- Moving plate of a motor's holding brake: springs press it on a friction disc, and a magnet pulls it off.
- Stroke: 0.12 mm new, about 0.21 worn.
- Magnet: outside 73, inner pole out to radius 22.5. It must pull against 372 N.
- Friction disc: lining from radius 24 to 30.
- Three round spacers, 5.5 across, at radius 33.2, at 90°, 210° and 330°, keep it from turning. They are ground to suit its thickness, 4.2 mm at most.
- It takes half the brake's 7 Nm; play on the spacers at most 0.1 mm.
- Two fixed ducts, 4.8 radially by 11.4, at radius 34, at 30° and 150°.
- A hub 36.6 across turns in its middle.
- 8,000 a year, up to 150 °C.

Flux has to cross this plate from the inner pole to the outer, so it is soft DC01 and 3.8 mm thick. At radius 22.5 that gives 2π x 22.5 x 3.8 = 537 mm² of steel. The 37.5 mm bore clears the turning hub by 0.4 mm and leaves 486 mm² over the inner pole, so the plate is no bottleneck.

One die blanks the whole outline. Both faces are then ground, because a bent plate would use up a stroke of only 0.12 mm.

Three notches, 5.6 mm wide, slide along the spacers with 0.1 mm of play. They are open at the rim, since closed holes there would leave a bridge of 0.5 mm. Even if one spacer took all of the 3.5 Nm, it would bear only 105 N. Two wider notches clear the ducts by 0.6 mm.

CAD program (OpenSCAD, mm):

```openscad
// Armature.

$fn = 180;

DUCT_R = 34;
DUCT_W = 11.4;
DUCT_T = 4.8;
// where the two ducts stand
PHASE_ANGLE = 30;
SWITCH_ANGLE = 150;
BRAKE_D = 73;
BRAKE_CIRCLE = 66.4;
// clearance round each duct, and the radius in its notch's corners
DUCT_PLAY = 0.6;
DUCT_NOTCH_R = 2;
ARMATURE_T = 3.8;
PLATE_BORE = 37.5;
SPACER_D = 5.5;
NOTCH_W = 5.6;
SPACER_ANGLES = [90 : 120 : 330];

DUCT_NOTCH_FLOOR = DUCT_R - DUCT_T / 2 - DUCT_PLAY;
DUCT_NOTCH_HALF = DUCT_W / 2 + DUCT_PLAY;
DUCT_ANGLES = [PHASE_ANGLE, SWITCH_ANGLE];

module annulus(outer, inner) {
    difference() {
        circle(d = outer);
        circle(d = inner);
    }
}

module duct_notch() {
    straight = DUCT_NOTCH_FLOOR + DUCT_NOTCH_R;
    hull() {
        for (side = [-1, 1])
            translate([straight, side * (DUCT_NOTCH_HALF - DUCT_NOTCH_R)])
                circle(DUCT_NOTCH_R);
        translate([straight, -DUCT_NOTCH_HALF])
            square([BRAKE_D / 2 + 1 - straight, 2 * DUCT_NOTCH_HALF]);
    }
}

module brake_outline(bore) {
    difference() {
        annulus(BRAKE_D, bore);
        for (angle = DUCT_ANGLES)
            rotate(angle) duct_notch();
    }
}

module spacer_notch() {
    hull()
        for (x = [0, 2 * SPACER_D])
            translate([BRAKE_CIRCLE / 2 + x, 0])
                circle(d = NOTCH_W);
}

linear_extrude(ARMATURE_T)
    difference() {
        brake_outline(PLATE_BORE);
        for (angle = SPACER_ANGLES)
            rotate(angle) spacer_notch();
    }
```
